A drone's arm folds by hand about an M6 bolt. The bolt passes through two plastic lugs with the arm's knuckle between them. Each lug needs a bearing that also gives the fold some drag.
- Lug: glass-filled nylon with a reamed 9 mm hole. From its inner face to the floor of the recess under the bolt's head or springs is 5.65 mm.
- Gap between the lug's inner face and the knuckle: 1 mm.
- The knuckle's end is 13 mm across and turns through 135 degrees.
- Disc springs load the bolt to 1.9 kN for good. The two bearings together should drag with 3 to 4 N m.
- A separate lock carries the flight loads.
- Dust, water, no lubrication. 16,000 a year.

The bearing must carry a lasting 1.9 kN that nylon would creep under, and rub dry against the knuckle. I turn it from C360 brass bar, which machines fast and doesn't rust.

A flange 1 mm thick fills the gap and is the thrust washer. At 13 mm it is as wide as the knuckle's end, so the pressure is 1.9 kN / 104 mm² = 18 MPa. With friction of 0.2 at a mean radius of 5 mm each flange drags with 1.9 N m, or 3.8 N m for the pair.

The body is 5.65 mm long and ends flush with the recess. Head and springs therefore press mainly on brass, and most of the preload bypasses the lug.

The seat is 9.08 mm over its knurl, a light press that keeps the bush from turning with the knuckle. Its end is tapered to start it. The bore is reamed to 6.1 mm.

The part in build123d (millimetres):

```python
"""Pivot bush. z = 0 lies on the lug's inner face; the flange is the knuckle's friction face, and the seat is knurled so that it can't turn."""

from build123d import *

PIVOT_D, BUSH_D, BUSH_PRESS, BUSH_FLANGE, BUSH_LENGTH = 6.1, 9, 0.08, (13, 1), 5.65
Y_SIDE = Plane.XZ  # sketches in x and z; it looks toward -y


def polygon(points, plane=Plane.XY, radius=0):
    with BuildSketch(plane) as sketch:
        Polygon(*points, align=None)
        if radius:
            fillet(sketch.vertices(), radius)
    return sketch.sketch


bore, seat, (flange, thick) = PIVOT_D / 2, (BUSH_D + BUSH_PRESS) / 2, BUSH_FLANGE
with BuildPart() as bush:
    revolve(polygon([(bore, -thick), (flange / 2, -thick), (flange / 2, 0), (seat, 0), (seat, BUSH_LENGTH - 0.6), (seat - 0.3, BUSH_LENGTH), (bore, BUSH_LENGTH)], Y_SIDE), Axis.Z)

result = bush.part
```
